- Connects 21 key domes and 9 LEDs on a syringe pump's front to its control board; 10,000 a year.
- Datum: panel centre, x right, t up the slope, mm. The panel is convex, radius 180.
- It lies in a recess 0.45 deep under a 0.2 cover film. The recess leaves 0.25 all round the cover film, which is 205 wide at t -34.5 and 200 at t 31.5. A name plate takes the upper right corner, beyond a curve through (30,31.5), (59,26.5), (100.5,18).
- Window: 134x41 about (-8.5,-2.5).
- A slot, 16x7 at (-8.5,-28), leads inside. Below it, from t -31.6 down, a land 17.8 wide stands 0.25 above the recess's floor. There the cover film must stick directly to the case, to keep splashes out.
- Domes 6 across sit beside the slot at x -24.1 and 7.1, t -27.5.
- The board's connector, 14-way at 1 pitch, is 20 below and 26 behind the slot and opens rearward. It is plugged in before the case halves close.
- Keys are pressed with about 3 N.

One piece of PET film serves as switch layer and cable, so no joint or second connector is needed behind the panel. It is printed with silver tracks and die-cut flat. At 0.25 mm it fills the recess under the 0.2 mm cover film and bends easily to the 180 mm radius.

- **Outline:** it follows the cover film's edge, 0.25 mm inside the recess, and leaves 0.2 mm round the window.
- **Tail:** 15 mm wide for 14 tracks at 1 mm pitch. It leaves midway between two domes and turns down through the slot.
- **Bend at the slot:** the tail turns in on a radius of 3 mm, which stretches its printed face by 0.125 / 3 = 4%. A radius of only 1 mm would stretch it by 12.5% and crack the silver. To make room for the bend, the tail's root and the notch lie at t = -28.5, 3 mm above the slot's lower edge. The tail clears that edge by 0.3 mm.
- **Notch:** the lower edge is cut back over 18 mm at the tail, up to t = -28.5. There the cover film reaches the case below the slot and seals on it.
- **Length:** the tail is about 63 mm long, while the straight way to the connector is 33 mm. The spare 30 mm lets it be plugged in with the case halves apart, then folds into a loop of 5.6 mm radius as they close.

The part in build123d (millimetres):

```python
"""Key circuit. Its printed silver tracks lead from the domes and lamps along the tail, in a slack loop, to the board.

The origin lies on the panel's chord, 4.65 mm behind the middle of its curved face; y is t, and z points outward.
"""

from math import radians, sqrt, tan
from build123d import *

HALF_W = 110
HALF_D = 68
SEAM_Z = 21
DRAFT = 1
V_Y, V_Z, V_SLOPE = -12, 82.5, 30  # the trough for the barrel
RIDGE_Z = 93
RIDGE_Y = V_Y - (RIDGE_Z - V_Z) / tan(radians(V_SLOPE))
FACE_R = 180
CHORD = Vector(0, RIDGE_Y + HALF_D, RIDGE_Z - SEAM_Z)
FACE_AXIS = -sqrt(FACE_R**2 - CHORD.length**2 / 4)
FILM_T = 0.25
OVERLAY_T = 0.2
RECESS = FILM_T + OVERLAY_T
PAD_HALF, PAD_TAPER, PAD_LOW, PAD_TOP = 102.5, 2.5, -34.5, 31.5
WINDOW_AT, WINDOW, WINDOW_LAP = (-8.5, -2.5), (130, 37), 2
TAIL_AT = (WINDOW_AT[0], -28)
TAIL_W = 15
TAIL_NOTCH = 18
TAIL_ROOT = -28.5
TAIL_BENDS = [(80, 3, 7.5), (28, 4, 24), (-180, 5.6, 8)]  # angle, radius and the run after it; the first radius keeps the silver's stretch to 4%


def slab(sketch, z0, z1, taper=DRAFT):
    """The sketch at z0, drawn to z1 with draft."""
    base = Plane((0, 0, z0), z_dir=(0, 0, z1 - z0))
    with BuildPart() as part:
        extrude(sketch.moved(Pos(0, 0, z0)), abs(z1 - z0), dir=base.z_dir)
        if taper:
            draft(part.faces().filter_by(Plane.XY, reverse=True), base, taper)
    return part.part


def panel(sketch, high, low):
    """What lies behind the sketch between two heights over the panel's curved face."""
    with BuildPart() as skin:
        with Locations(Location((0, 0, FACE_AXIS), (0, 90, 0))):
            Cylinder(FACE_R + high, 2 * HALF_W)
            Cylinder(FACE_R + low, 2 * HALF_W, mode=Mode.SUBTRACT)
        add(slab(sketch, -15, 15, 0), mode=Mode.INTERSECT)
    return skin.part


def pad_edge(t):
    return PAD_HALF - PAD_TAPER * (t - PAD_LOW) / (PAD_TOP - PAD_LOW)


def keypad_outline(grow=0):
    with BuildSketch() as plan:
        with BuildLine():
            Polyline((30, PAD_TOP), (-pad_edge(PAD_TOP), PAD_TOP), (-PAD_HALF, PAD_LOW), (PAD_HALF, PAD_LOW), (pad_edge(18), 18))
            fall = TangentArc((30, PAD_TOP), (59, 26.5), tangent=(1, 0))
            TangentArc(fall @ 1, (pad_edge(18), 18), tangent=fall % 1)
        make_face()
        fillet(plan.vertices().filter_by(lambda v: abs(v.X) > 90), 1.5)
        if grow:
            offset(amount=grow)
    return plan.sketch


def window_outline(grow=0):
    with BuildSketch() as plan:
        with Locations(WINDOW_AT):
            RectangleRounded(WINDOW[0] + 2 * grow, WINDOW[1] + 2 * grow, 1.5 + grow)
    return plan.sketch


def tail_notch(grow, top):
    """Where the tail leaves the key circuit's lower edge."""
    with BuildSketch() as plan:
        with Locations((TAIL_AT[0], top)):
            Rectangle(TAIL_NOTCH + 2 * grow, top - PAD_LOW + 0.5, align=(Align.CENTER, Align.MAX))
    return plan.sketch


def circuit_outline():
    return keypad_outline() - window_outline(WINDOW_LAP + 0.2) - tail_notch(0, TAIL_ROOT)


root = Vector(TAIL_ROOT, sqrt((FACE_R - OVERLAY_T - FILM_T / 2) ** 2 - TAIL_ROOT**2))
at, way = root + Vector(0, FACE_AXIS), root.normalized().rotate(Axis.Z, 90)
with BuildSketch() as side:
    with BuildLine():
        run = Line(at - way * 0.5, at)
        for angle, radius, length in TAIL_BENDS:
            bend = JernArc(run @ 1, run % 1, radius, angle)
            run = Line(bend @ 1, bend @ 1 + bend % 1 * length)
    trace(line_width=FILM_T)
with BuildPart() as circuit:
    add(panel(circuit_outline(), -OVERLAY_T, -RECESS))
    extrude(Plane.YZ.offset(TAIL_AT[0]) * side.sketch, TAIL_W / 2, both=True)

result = circuit.part
```
